Two of these rails form the outer ball tracks of a small linear guide. Measure from the line of the balls' centres; "out" is away from the slider.

- Balls: 3 mm, touching 45 degrees above and below, up to 300 N on one ball at rest.
- Seat in an aluminium body: its back is 3.6 mm out, its ledge 2.8 below the line. A lip presses down at 30 degrees, from 2.43 above the line at 0.7 out to 2.8 above at 1.34 out.
- The slider's flank runs 0.3 mm inside the line.
- A 0.4 mm wire rides with the slider along the outer side of the balls and reaches 2.0 out.
- The body is 340 mm long, closed by blocks at both ends.
- The slider, already filled with balls, is pushed in from one end.
- Grease must stay at the balls.
- 12,000 a year.

A track under point contact needs a hard steel, so this is 100Cr6 at 60 HRC. It is milled from bright flat bar, and quenched between plates because a strip 339 mm long and 3.3 mm thick would warp.

The track is a gothic arch of 1.56 mm radius, 0.52 of the ball's diameter. That gives two contacts at 45 degrees, so one row carries load both up and down. A groove 1 mm wide at the apex, 2.15 mm from the ball line, clears the wire by 0.15 mm and holds grease. It leaves 1.45 mm of steel behind.

The upper inner edge slopes at 30 degrees, so the lip pushes the rail down and back at once. The track is ground only after the rail is locked in its body, which removes any error from the seat. Over the last 2 mm it opens by up to 0.35 mm, so that balls enter without a step.

The part in CadQuery (millimetres):

```python
"""Rail. Its origin lies on the line of the balls' centres. Both tracks are ground in one set-up, after the rails are locked in the base"""

import math
import cadquery as cq

BASE_L = 340
BALL_D = 3
TRACK_X = 11.8
ARCH_R, CONTACT_ANGLE = 0.52 * BALL_D, 45  # each track is a gothic arch: two arcs that touch the ball above and below
ARCH_X, ARCH_Z = ((ARCH_R - BALL_D / 2) * part(math.radians(CONTACT_ANGLE)) for part in (math.cos, math.sin))  # an arc's centre, from the line of the balls' centres
RAIL_RUN_IN = [(0, 0.35), (2, 0)]  # bell mouth of a rail's track
RAIL_L, RAIL_FACE_X, RAIL_BACK_X = BASE_L - 1, 12.1, 15.4
RAIL_H, RAIL_R, SHOULDER_DROP, SHOULDER_ANGLE = 5.6, 0.3, 0.6, 30  # the base's lip is rolled onto its sloping shoulder
SHOULDER_SLOPE = math.tan(math.radians(SHOULDER_ANGLE))
SHOULDER_X = RAIL_FACE_X + SHOULDER_DROP / SHOULDER_SLOPE
RAIL_SECTION = [(RAIL_FACE_X, -RAIL_H / 2), (RAIL_BACK_X, -RAIL_H / 2), (RAIL_BACK_X, RAIL_H / 2),
                (SHOULDER_X, RAIL_H / 2), (RAIL_FACE_X, RAIL_H / 2 - SHOULDER_DROP)]
APEX_W = 1
RAIL_APEX = 2.15


def track_profile(radius, length, run_in):
    """A track's radius along its length, relieved toward both ends: (radius, place)."""
    return [(radius + relief, end * (length / 2 - inward)) for end in (-1, 1) for inward, relief in run_in[::-end]]


def track(length, run_in, apex):
    """The room of a ball track along y; its gothic arch points to +x"""
    upper_half = cq.Workplane("XY").box(4 * BALL_D, 2 * length, 2 * BALL_D, centered=(True, True, False))
    arch = (
        cq.Workplane("XY")
        .polyline([(0, -length / 2), *track_profile(ARCH_R, length, run_in), (0, length / 2)])
        .close()
        .revolve(360, (0, 0, 0), (0, 1, 0))
        .translate((-ARCH_X, 0, -ARCH_Z))
        .intersect(upper_half)
        .mirror("XY", union=True)
    )
    slot = cq.Workplane("XZ").slot2D(2 * apex, APEX_W).extrude(length / 2, both=True)
    return arch.union(slot)


rail = (
    cq.Workplane("XZ")
    .polyline([(x - TRACK_X, z) for x, z in RAIL_SECTION])
    .close()
    .extrude(RAIL_L / 2, both=True)
    .edges("|Y and (<Z or >X)")
    .fillet(RAIL_R)
    .cut(track(RAIL_L, RAIL_RUN_IN, RAIL_APEX))
)

result = rail
```
